A drone's tank is held down by four M5 screws that rise through a channel-shaped rail. Tightening them must not squeeze the channel's flanges together. Please design the piece that prevents it; we use 1,600 a year.

Datum is the rail's underside. The lower flange runs from 0 to 3 mm, the upper one from 37 to 40 mm, and the tank's metal insert sits on top of that. The upper flange has an 8 mm hole for the screw; the lower one can be bored to suit. A 15 mm washer and the screw's head come from below. The screw needs 1.5 mm of room all round, because the moulded tank's inserts vary in position.

Cables pass on both sides, 5.5 mm from the screw's axis, and must not touch the screw. Each screw is tightened to 2 kN. A 3 g jolt adds a pull of 180 N. Pesticide reaches this spot.

The clamping force has to pass the lower flange and press only on the upper one, so I put a tube round the screw. It is sawn from 10 x 1 mm 6061 tube, tumbled and anodised; nothing else needs cutting.

The 8 mm bore gives an M5 screw its 1.5 mm each way. The 10 mm outside stays 0.5 mm clear of the cables on either side and shields them from the thread. That leaves a 1 mm wall of 28 mm², and 2 kN gives 71 MPa, well below the alloy's 240.

The length is 37.5 mm. From the upper flange's underside at 37 mm it ends 0.5 mm below the rail, so the washer always meets the sleeve first and the lower flange stays unloaded.

CAD program (build123d, mm):

```python
"""Rail sleeve. It passes the rail's lower flange and butts on the upper one, which the tank screw clamps through it; it keeps the cables off the screw. Z = 0 is its lower end, 0.5 mm below the rail's underside."""

from build123d import *

UP = (Align.CENTER, Align.CENTER, Align.MIN)
TANK_SCREW_HOLE = 8
RAIL_SLEEVE_D = 10
RAIL_SLEEVE_L = 37.5


def bore(d, places, depth=None):
    """Holes along Z of each place: right through, or that deep on each side of it."""
    with Locations(*places):
        Cylinder(d / 2, 2 * (depth or 500), mode=Mode.SUBTRACT)


outside = RAIL_SLEEVE_D
inside = TANK_SCREW_HOLE
height = RAIL_SLEEVE_L
edge = 0

with BuildPart() as part:
    Cylinder(outside / 2, height, align=UP)
    bore(inside, [(0, 0)])
    if edge:
        chamfer(part.edges().filter_by(GeomType.CIRCLE).group_by(SortBy.RADIUS)[-1], edge)

result = part.part
```
